Eight of these screws lock a coring tube in its holder on an underwater vehicle, and the crew undoes seven of them on a wet deck with a 4 mm hexagon key; the eighth stays in the holder as a key for the tube. Measured from the tube's axis, the holder's flat face is at 33 mm and its M5 thread runs through to a bore of 17.6 mm radius; the tube's surface is at 17.46 mm, with a blind seat 3.7 mm across whose floor is at 16.46 mm. The tube brings 19 N m of twist and up to 700 N of pull, which one of the eight can't share because its seat is an open keyway; the thin tube must not be dented however hard the screw is tightened, and 16 are needed a year.

An ordinary set screw would press on the tube and dent it. This one has a head that seats on the holder first. Its shank is 16.4 mm long, so the tip stops 16.6 mm from the axis, 0.14 mm above the seat's floor, and stands 0.86 mm deep in the seat.

The load goes sideways into a plain 3.5 mm dog, which has 0.1 mm of play all round. With that play the screws won't share evenly. The twist weighs most: 19 N m at a radius of 17 mm is 1,120 N. If only two dogs took it together with the 700 N, each would see about 660 N, or 69 MPa in shear. Bending is harder on the dog: the load acts about 1.7 mm from its root, which makes 1.12 N m and some 267 MPa. Annealed 316 yields at about 205 MPa, so the bar must be cold-drawn, with a yield strength of at least 350 MPa. The chamfer at the tip leaves 0.71 mm of the dog to bear on the seat. The bearing pressure of some 265 MPa would then bed the contact in a little, until more screws share. The screws are of 316, which also resists the water without plating.

A 3.8 mm relief, 2 mm long under the head, lets the head seat fully. The head is 8.5 mm across and 8.5 mm high, with a 4 mm hexagon socket 4 mm deep.

Sixteen a year are turned and threaded from cold-drawn bar, and the socket is drilled and broached.

The part in FreeCAD (millimetres):

```python
"""Tube screw. Its head seats on the holder; its dog stands in a seat of the core tube, just clear of the floor.
z = 0 is the underside of the head, 33 mm from the tube's axis; z points away from the tube."""

import math

import FreeCAD as App
import Part
from FreeCAD import Vector

CAP_HEAD = {2.5: (4.5, 2), 3: (5.5, 2.5), 4: (7, 3), 5: (8.5, 4)}  # ISO 4762: head, key


def groove(d, floor, z, width):
    return [(d, z), (floor, z), (floor, z + width), (d, z + width)]


TUBE_SCREW_HEAD, TUBE_SCREW_SOCKET = 8.5, 4
TUBE_SCREW_LENGTH, DOG_D, DOG_LENGTH, TUBE_SCREW_RELIEF = 16.4, 3.5, 2.2, (3.8, 2)  # the dog stops 0.14 above its seat's floor
TUBE_SCREW_OUTSIDE = [(DOG_D - 0.3, -TUBE_SCREW_LENGTH), (DOG_D, 0.15 - TUBE_SCREW_LENGTH), (DOG_D, DOG_LENGTH - TUBE_SCREW_LENGTH),
                      (5, DOG_LENGTH + 0.75 - TUBE_SCREW_LENGTH), *groove(5, TUBE_SCREW_RELIEF[0], -TUBE_SCREW_RELIEF[1], TUBE_SCREW_RELIEF[1])[:3],
                      (CAP_HEAD[5][0], 0), (CAP_HEAD[5][0], TUBE_SCREW_HEAD - 0.5), (CAP_HEAD[5][0] - 1, TUBE_SCREW_HEAD)]


def half_section(outside):
    """The face to revolve about z."""
    section = [*outside, (0, outside[-1][1]), (0, outside[0][1]), outside[0]]
    return Part.Face(Part.makePolygon([Vector(d / 2, 0, z) for d, z in section]))


def hexagon(flats, z):
    r = flats / 2 / math.cos(math.pi / 6)
    corners = [Vector(r * math.cos(i * math.pi / 3), r * math.sin(i * math.pi / 3), z) for i in range(6)]
    return Part.Face(Part.makePolygon(corners + corners[:1]))


screw = half_section(TUBE_SCREW_OUTSIDE).revolve(Vector(0, 0, 0), Vector(0, 0, 1), 360)
hole_depth = TUBE_SCREW_SOCKET + 1.5
screw = screw.cut(Part.makeCylinder(CAP_HEAD[5][1] / 2, hole_depth, Vector(0, 0, TUBE_SCREW_HEAD - hole_depth)))
screw = screw.cut(hexagon(CAP_HEAD[5][1], TUBE_SCREW_HEAD).extrude(Vector(0, 0, -TUBE_SCREW_SOCKET)))

result = screw.removeSplitter()
Part.show(result)
```
